This is the fixed core of a drone's outrunner motor, 1,800 a year. Heights are from its mounting face, on the rotor's axis. Below, a housing that runs along x and is 56 mm wide has a 34.1 mm bore for centring, and four M4 screws on a 44 mm circle, at 45° to x, that reach in 6.5 mm. Two 28 × 8 mm bearings sit at 4 to 12 and 26 to 34 mm. The lower takes 190 N of lift; the upper floats on a spring washer in a 1.5 mm gap beneath it. The stator, 40 mm bore, is bonded on from 16 to 32 mm and passes on 10 N m. Its coils hang to 12.5 mm between radii 35 and 46 mm, and a 104 mm magnet ring spins from 15 mm up. Three motor leads pass a 16 mm grommet at x = −37 mm. Cooling air must enter from below, in wet, dusty air.

Everything that must run true shares one axis, so I turn the base from 6061-T6 and then mill its openings.

The middle is a tube with two 28.02 mm bearing seats and a 24 mm waist between them. The lower bearing goes in from below, so lift presses its outer ring up against the waist's shoulder: 190 N on 164 mm², about 1.2 MPa. The upper seat runs 1.5 mm deeper than its bearing, for the spring washer. Outside, 39.95 mm fits the stator, and 6 mm of wall stays round the upper seat.

A 54 mm boss carries the stator at 16 mm and gives depth for four M4 threads, 9 mm deep. The motor's torque loads each by 10/(4 × 0.022) = 114 N. A 34 mm spigot, 2 mm long, centres the base.

The floor is 3 mm thick, which leaves 9.5 mm under the coils for the leads. Two arc-shaped inlets, 14 mm wide, lie either side of the housing. The 98 mm rim ends at 14 mm, 1 mm below the spinning ring.

The model, in build123d:

```python
"""Motor base."""

import math
from build123d import *

PITCH = {3: 0.5, 4: 0.7, 5: 0.8, 6: 1.0, 8: 1.25}  # ISO metric coarse
PHASE_HOLE = 16
BASE_D, BASE_FLOOR, BASE_RIM_H, BASE_RIM_T = 98, 3, 14, 2
BASE_BOSS_D, BASE_SPIGOT_D, BASE_SPIGOT_H, BASE_H, BASE_WAIST_D = 54, 34, 2, 34, 24
MOTOR_PCD, MOTOR_THREAD, VENT_R, VENT_W, VENT_ARC = 44, 9, 37, 14, 56  # an inlet on each side of the housing
STATOR_BORE = 40
STATOR_Z = 16
BEARING_D = 28
BEARING_W = 8
BEARING_ZS = (4, BASE_H - BEARING_W)
WAVE_GAP = 1.5
CUT = Mode.SUBTRACT


def facing(origin, z, x=None):
    """A place whose z axis points the given way."""
    return Plane(origin, x_dir=x, z_dir=z).location


def half_section(*points):
    """The outline (radius, height) of a turned body."""
    with BuildSketch(Plane.XZ) as sketch:
        with BuildLine():
            Polyline(*points, close=True)
        make_face()
    return sketch.sketch


def tap_drill_depth(d, depth):
    return depth + 3 * PITCH[d]


def tapped(d, depth):
    """The room of a blind tapped hole, from z = 0 down."""
    core, floor = (d - PITCH[d]) / 2, -tap_drill_depth(d, depth)
    with BuildPart() as hole:
        revolve(half_section((0, 0), (d / 2, 0), (d / 2, -depth), (core, -depth), (core, floor), (0, floor - core * math.tan(math.radians(31)))))
    return hole.part


def bolt_circle(pcd, count=4, start=45):
    return [(pcd / 2 * math.cos(a), pcd / 2 * math.sin(a)) for a in (math.radians(start + 360 * k / count) for k in range(count))]


BEARING_SEAT_D = BEARING_D + 0.02  # H7: the lower ring takes the lift and is bonded, the upper one slides
STATOR_SEAT_D = STATOR_BORE - 0.05

rim, seat, low, high = BASE_D / 2, BEARING_SEAT_D / 2, BEARING_ZS[0] + BEARING_W, BEARING_ZS[1] - WAVE_GAP
with BuildPart() as base:
    revolve(half_section((seat + 0.4, -BASE_SPIGOT_H), (BASE_SPIGOT_D / 2 - 0.4, -BASE_SPIGOT_H), (BASE_SPIGOT_D / 2, 0.4 - BASE_SPIGOT_H), (BASE_SPIGOT_D / 2, 0),
                         (rim - 1, 0), (rim, 1), (rim, BASE_RIM_H), (rim - BASE_RIM_T, BASE_RIM_H), (rim - BASE_RIM_T, BASE_FLOOR), (BASE_BOSS_D / 2, BASE_FLOOR),
                         (BASE_BOSS_D / 2, STATOR_Z), (STATOR_SEAT_D / 2, STATOR_Z), (STATOR_SEAT_D / 2, BASE_H - 0.5), (STATOR_SEAT_D / 2 - 0.5, BASE_H),
                         (seat + 0.4, BASE_H), (seat, BASE_H - 0.4), (seat, high), (BASE_WAIST_D / 2, high), (BASE_WAIST_D / 2, low), (seat, low), (seat, 0.4 - BASE_SPIGOT_H)))
    with BuildSketch():
        for side in (90, 270):
            SlotArc(Edge.make_circle(VENT_R, start_angle=side - VENT_ARC / 2, end_angle=side + VENT_ARC / 2), VENT_W)
        with Locations((-VENT_R, 0)):
            Circle(PHASE_HOLE / 2)
    extrude(amount=BASE_FLOOR, mode=CUT)
    with Locations(*[facing((x, y, 0), (0, 0, -1)) for x, y in bolt_circle(MOTOR_PCD)]):
        add(tapped(4, MOTOR_THREAD), mode=CUT)

result = base.part
```
